If the base axis of our handling robot runs away, this pin ends the swing and must spare the iron castings. It hangs from the turret, 248 mm from the swing axis, in a bored seat 60 mm across and 106 mm deep that opens downward. Datum is the turret's underside at the seat's mouth. An M8 hole is tapped radially into the seat 73 mm above it.

The fixed post it hits starts 4 mm below the datum and is rooted 104 mm below; keep the moment at that root under 5 kN m. A polyurethane ring, 60 mm bore, 100 mm outside and 12 mm high, rides on the pin to take light touches. Keep the pin within 49 mm of its own axis, and no lower than 60 mm below the datum.

Worst hit: 1.73 kJ. The drive's own peak push, 20 kN, mustn't bend it. It's replaced after a hit. 200 a year.

A stiff pin would put no ceiling on the force, so this one is meant to bend. I turn it from normalised S355 and leave it soft, because it needs stretch more than strength.

The shank fills only the upper 66 mm of the seat. The neck starts 40 mm inside the bore, which gives it 77 mm of length without hanging low. Its root is 45 mm across and the head meets the post 93 mm further down. Yield starts near π × 45³/32 × 355 / 93 = 34 kN (30 in the softest bar), above the drive's 20. The full plastic force starts at about 58 kN, but bent this far the steel hardens towards its tensile strength. S355 may have up to 630 MPa, which gives 45³/6 × 630 / 93 = 103 kN, and at the post's root 103 kN × 51 mm = 5.25 kN m: 5% over the limit. So the bar must be ordered with a certificate that shows no more than 550 MPa. That holds the force near 90 kN and the moment at the post's root near 4.6 kN m. The drive pushes on with its 20 kN while the pin bends, so at a mean force of 74 kN the 1.73 kJ takes 1730 / (74 − 20) = 32 mm of travel.

The neck tapers to 33 mm, so stress at mid-length is still about 90% of that at the root and the bending spreads. A 61 mm journal stretches the ring, and the 90 mm head keeps it on. The M8 screw sits in a groove in the shank, away from the neck.

The model, in FreeCAD:

```python
"""Stop pin. z = 0 is the turret's underside and z points down: the shank lies at negative z, the head at positive."""

import FreeCAD as App
import Part
from FreeCAD import Vector

BREAK = 0.5  # chamfer on turned edges
PLAY = {50: 0.04, 100: 0.06, 190: 0.11, 315: 0.14}  # up to this diameter, a pilot is so much under its seat
STOP_SEAT = (60, 106)
STOP_SHANK, STOP_NECK, STOP_NECK_BLEND = 66, (45, 33, 77), 6  # the neck's two diameters and length: tapered, so that it yields all along
STOP_HEAD, STOP_HEAD_ROUND = (90, 8), 3  # hangs low, to meet the post on a short lever
STOP_BUFFER, STOP_BUFFER_STRETCH = (100, 60, 12), 1  # outside, bore and height
STOP_GROOVE = (56, 9)


def pilot(seat):
    return seat - next(play for size, play in PLAY.items() if seat <= size)


def revolved(profile):
    """Revolves (diameter, z) points about the z axis."""
    points = [Vector(d / 2, 0, z) for d, z in profile]
    face = Part.Face(Part.makePolygon(points + points[:1]))
    return face.revolve(Vector(0, 0, 0), Vector(0, 0, 1), 360)


def circles(shape, diameters):
    return [e for e in shape.Edges if isinstance(e.Curve, Part.Circle) and round(2 * e.Curve.Radius) in diameters]


STOP_GROOVE_Z = STOP_SHANK / 2 - STOP_SEAT[1]
STOP_NECK_Z = (STOP_SHANK - STOP_SEAT[1], STOP_SHANK - STOP_SEAT[1] + STOP_NECK[2])
STOP_HEAD_Z, STOP_JOURNAL = STOP_NECK_Z[1] + STOP_BUFFER[2], STOP_BUFFER[1] + STOP_BUFFER_STRETCH

(root, tip), (head, thickness) = STOP_NECK_Z, STOP_HEAD
shank = pilot(STOP_SEAT[0])
pin = revolved([
    # shank, with its groove
    (0, -STOP_SEAT[1]),
    (shank - 2 * BREAK, -STOP_SEAT[1]),
    (shank, -STOP_SEAT[1] + BREAK),
    (shank, STOP_GROOVE_Z - STOP_GROOVE[1] / 2),
    (STOP_GROOVE[0], STOP_GROOVE_Z - STOP_GROOVE[1] / 2),
    (STOP_GROOVE[0], STOP_GROOVE_Z + STOP_GROOVE[1] / 2),
    (shank, STOP_GROOVE_Z + STOP_GROOVE[1] / 2),
    (shank, root - BREAK),
    (shank - 2 * BREAK, root),
    # neck
    (STOP_NECK[0], root),
    (STOP_NECK[1], tip),
    # journal
    (STOP_JOURNAL - 2 * BREAK, tip),
    (STOP_JOURNAL, tip + BREAK),
    (STOP_JOURNAL, STOP_HEAD_Z),
    # head
    (head, STOP_HEAD_Z),
    (head, STOP_HEAD_Z + thickness),
    (0, STOP_HEAD_Z + thickness),
])
pin = pin.makeFillet(STOP_NECK_BLEND, circles(pin, STOP_NECK[:2]))
pin = pin.makeFillet(STOP_HEAD_ROUND, circles(pin, (head,)))

result = pin
Part.show(result)
```
